Antibody vials stand in a cooled aluminium block at 4 °C, in a 25 °C room. The block's top needs insulation that lets the vials in and out. Datum: centre of the block's top face.

- Block top: 258 × 44 mm. The insulation round its sides reaches 60 mm wide, and its top edge should be covered too.
- Eight vials, 25 mm in diameter, at x = ±18, ±48, ±84 and ±114, y = 0. Their holes in the block are 25.5 mm.
- The next block's centre is 270 mm away.
- Vial lids hang down to 21.6 mm above the block; fingers grip the vials below them.
- A 2 mm tube passes down 35 mm in front of each vial's centre and mustn't touch.
- Dew and splashed buffer occur daily.
- Needed: 150 a year.

Dew rules out open foam, which would soak and lose its insulation. Closed-cell foam, cut from sheet on a steel-rule die, gives all eight holes in one stroke; 150 pieces a year wouldn't carry a foam mould.

The sheet is 10 mm thick. Between the holes about 7,270 mm² of block is covered, so the heat gained there is roughly 0.035 × 0.00727 × 21 / 0.010 = 0.5 W. It leaves 11.6 mm under the lids for fingers.

The outline is 269.5 × 60 mm. It covers the block and the top edge of its side insulation, and leaves 0.5 mm to the next collar. At 30 mm from the centre line, its edge stays 4 mm clear of the passing tube.

The holes are 25.5 mm, like those in the block. That leaves 0.25 mm round a vial, and die-cut foam strays by more, so some holes will rub. The collar is therefore glued to the block with contact adhesive: it stays down when a vial is drawn out, and no damp gets under it. The narrowest web, between paired vials, is 4.5 mm.

CAD program (CadQuery, mm):

```python
"""Vial collar."""

import cadquery as cq

PITCH, GROUP = 66, 270
STATIONS = [(k - 1.5) * PITCH for k in range(4)]
COOLER_T = 4
PEDESTAL = 6
FOAM_T = COOLER_T + PEDESTAL
FOAM_WALL = 8
FOAM_L = GROUP - 0.5
COLD_W = 44
VIAL_D = 25
VIAL_X = 15
SIDES = (-1, 1)

VIAL_SPOTS = [(x + s * VIAL_X, 0) for x in STATIONS for s in SIDES]

collar = (
    cq.Workplane("XY")
    .box(FOAM_L, COLD_W + 2 * FOAM_WALL, FOAM_T, centered=(True, True, False))
    .edges("|Z")
    .fillet(3)
    .faces(">Z")
    .workplane(origin=(0, 0, FOAM_T))
    .pushPoints(VIAL_SPOTS)
    .hole(VIAL_D + 0.5)
)

result = collar
```
